This piece closes a drone's hollow landing leg and is the foot it lands on.

Take z from the ground and u outward from the upright line through the motor seat, in mm. The PC-ABS leg is open on its inner side, at u = 10.4 low down and 10.1 at the top. The opening is 8.3 wide at z = 2.5 and widens to 10.1 at z = 31.2, where it steps in to 8.5. The leg's walls end at z = 2.5, except for a tongue of the outer wall, 4.9 narrowing to 4.1 wide, that reaches down to z = 1.45. The outer face is at u = 14 near the ground.

An antenna board, 5.4 wide, is glued to the outer wall inside. Its free face is at u = 12.6 at z = 7, and 13.1 at z = 27. A 1.13 cable runs up its centre line from z = 18 and leaves inward over u = 10.7 at z = 36.8.

Foot load: 20 N, upward or sideways. 500,000 a year.

Foot and cover are one moulding, so the landing load needs no extra joint. The foot fills everything below z = 2.5 and bears directly on the ends of the leg's walls; it is notched for the tongue, which locks it sideways. Its sole is rounded by 1 mm, and a small pocket cores out the thick middle.

Above it, a 1.1 mm plate fits between the side walls with 0.15 mm of play for glue. It follows the opening's step at z = 31.2 and ends at z = 36.5. There the cable would touch it, so a 1.4 mm slot is open at the top.

Four pads reach to 0.15 mm from the board, at z = 7 and 27. They keep it down if its glue lets go, and stand 3 mm apart in pairs, so that the cable passes between the upper two. The inner face carries a raised pad, 0.45 mm high.

The piece is injection moulded in PC-ABS, which bonds well to the leg and lets radio through. Only the sole's pocket needs a slide.

CAD program (CadQuery, mm):

```python
"""Leg cover."""

import math
import cadquery as cq

PLAN_Z, DRAFT, WALL = 48, 1.4, 1.0
CORE_DRAFT = 1
LOW_EDGE_R = 1.0
SEAM = 0.15
RIM_Z = 43.9
SEAT_H = 10.2
LEG_OUT, LEG_IN, LEG_IN_DRAFT = 15.2, 10.1, 0.6
LEG_HALF = 4.5
LEG_FLARE = 20
LEG_STEP_Z = 31.2
ROOM_FLARE = 23
FOOT_H, HEEL_H, TONGUE_HALF, TONGUE_R = 2.5, 1.3, (2.6, 2.2), 0.8
SOLE_U, SOLE_HOLE, SOLE_HOLE_DEEP, SOLE_R = 12, (1.1, 3), 0.8, 1
COVER_T = 1.05
LEG_COVER_T, LEG_COVER_TOP = 1.1, 36.5
LEG_NOTCH_Z, LEG_NOTCH_W = 27.6, 1.4  # the slot at the cover's top
SHIN_Z, SHIN_HALF, SHIN_H, SHIN_RAMP = 13, 3.1, 0.45, 2.5  # a raised pad with bevelled sides on the cover's lower third
ANTENNA_T = 0.6


def tan(degrees):
    return math.tan(math.radians(degrees))


def inset(z):
    """How far the draft has drawn the skin in at this height."""
    return (PLAN_Z - z) * tan(DRAFT)


def leg_in(z):
    return LEG_IN + (RIM_Z - SEAT_H - z) * tan(LEG_IN_DRAFT)


def leg_outline(z, wall, u_in, flare=LEG_FLARE):
    """The leg's trapezoid at this height, a wall inside the skin, from the outer face in to u_in."""
    u_out = LEG_OUT - inset(z) - wall
    narrow = LEG_HALF - (inset(z) + wall) * tan(45 - LEG_FLARE / 2)
    wide = narrow + (u_out - u_in) * tan(flare)
    return [(u_out, -narrow), (u_out, narrow), (u_in, wide), (u_in, -wide)]


def leg_room(z, u_in, play=0.0):
    """The inside of the leg, below its step."""
    return leg_outline(z, WALL + play, u_in, ROOM_FLARE)


def leg_throat(z, u_in, play=0.0):
    """The inside above the step: no wider than at the heel, so that its core draws down through the leg."""
    return leg_room(HEEL_H, u_in, play + (z - LEG_STEP_Z) * tan(CORE_DRAFT))


def foot_section(z):
    """The foot's outline at this height, with rounded corners."""
    points = leg_outline(z, 0, leg_in(z))
    return cq.Sketch().polygon(points + points[:1]).vertices().fillet(LOW_EDGE_R + 0.05)


def plate_section(outline, z):
    """The plate's outline at this height: the innermost LEG_COVER_T of the leg's inside."""
    u_in = leg_in(z) + SEAM
    inner = outline(z, u_in, SEAM)[2:]
    outer = outline(z, u_in + LEG_COVER_T, SEAM)[2:]
    return inner + outer[::-1]


def foot_room():
    """What the leg leaves to the foot: all below FOOT_H but a tongue of its outer wall."""
    root, tip = TONGUE_HALF
    profile = (
        cq.Sketch()
        .polygon([
            (-root, FOOT_H + SEAM),
            (-tip, HEEL_H),
            (tip, HEEL_H),
            (root, FOOT_H + SEAM),
            (-root, FOOT_H + SEAM),
        ])
        .vertices("<Y")
        .fillet(TONGUE_R)
    )
    tongue = (
        cq.Workplane("YZ", origin=(antenna_u(FOOT_H) - SEAM, 0, 0))
        .placeSketch(profile)
        .extrude(2 * WALL, taper=-CORE_DRAFT)
    )
    return cq.Workplane("XY", origin=(LEG_IN, 0, 0)).box(LEG_OUT, LEG_OUT, 2 * FOOT_H).cut(tongue)


def antenna_u(z):
    """The antenna lies against the leg's outer wall."""
    return LEG_OUT - inset(z) - WALL


def sole_hole():
    """It cores out the foot."""
    profile = cq.Sketch().rect(*SOLE_HOLE).vertices().fillet(0.3)
    return cq.Workplane("XY", origin=(SOLE_U, 0, 0)).placeSketch(profile).extrude(SOLE_HOLE_DEEP, taper=2)


# the foot
foot_top = FOOT_H + 0.2
cover = (
    cq.Workplane("XY")
    .placeSketch(foot_section(0), foot_section(foot_top).moved(cq.Location(cq.Vector(0, 0, foot_top))))
    .loft(ruled=True)
    .faces("<Z")
    .edges()
    .fillet(SOLE_R)
    .intersect(foot_room())
)

# the plate between the leg's side walls
for outline, low, high in (
    (leg_room, FOOT_H - 0.5, LEG_STEP_Z - SEAM),
    (leg_throat, LEG_STEP_Z - SEAM, LEG_COVER_TOP),
):
    plate = (
        cq.Workplane("XY", origin=(0, 0, low))
        .polyline(plate_section(outline, low))
        .close()
        .workplane(offset=high - low)
        .polyline(plate_section(outline, high))
        .close()
        .loft(ruled=True)
    )
    cover = cover.union(plate)

# the raised pad
shin_plane = cq.Plane(
    origin=(leg_in(FOOT_H) + SEAM, 0, FOOT_H),
    xDir=(0, 1, 0),
    normal=(1, 0, tan(LEG_IN_DRAFT)),
)
shin_top = SHIN_Z - FOOT_H - SHIN_RAMP
shin_base = shin_top + SHIN_RAMP + 0.4
shin = (
    cq.Workplane(shin_plane)
    .workplane(offset=-SHIN_H)
    .moveTo(0, 0.2 + shin_top / 2)
    .rect(2 * SHIN_HALF, shin_top)
    .workplane(offset=SHIN_H + 0.1)
    .moveTo(0, -0.2 + shin_base / 2)
    .rect(2 * (SHIN_HALF + 0.7), shin_base)
    .loft(ruled=True)
)
cover = cover.union(shin)

notch = (
    cq.Workplane("YZ")
    .center(0, LEG_NOTCH_Z + 5)
    .slot2D(10, LEG_NOTCH_W, 90)
    .extrude(LEG_OUT)
)
cover = cover.cut(notch)

for z in (7, 27):  # pads that hold the antenna down
    profile = cq.Sketch().push([(z, -2), (z, 2)]).rect(3, WALL).reset().vertices().fillet(0.3)
    pads = (
        cq.Workplane("ZY", origin=(antenna_u(z) - ANTENNA_T - SEAM, 0, 0))
        .placeSketch(profile)
        .extrude(antenna_u(z) - ANTENNA_T - leg_in(z) - COVER_T / 2, taper=-CORE_DRAFT)
    )
    cover = cover.union(pads)

cover = cover.cut(sole_hole())

result = cover
```
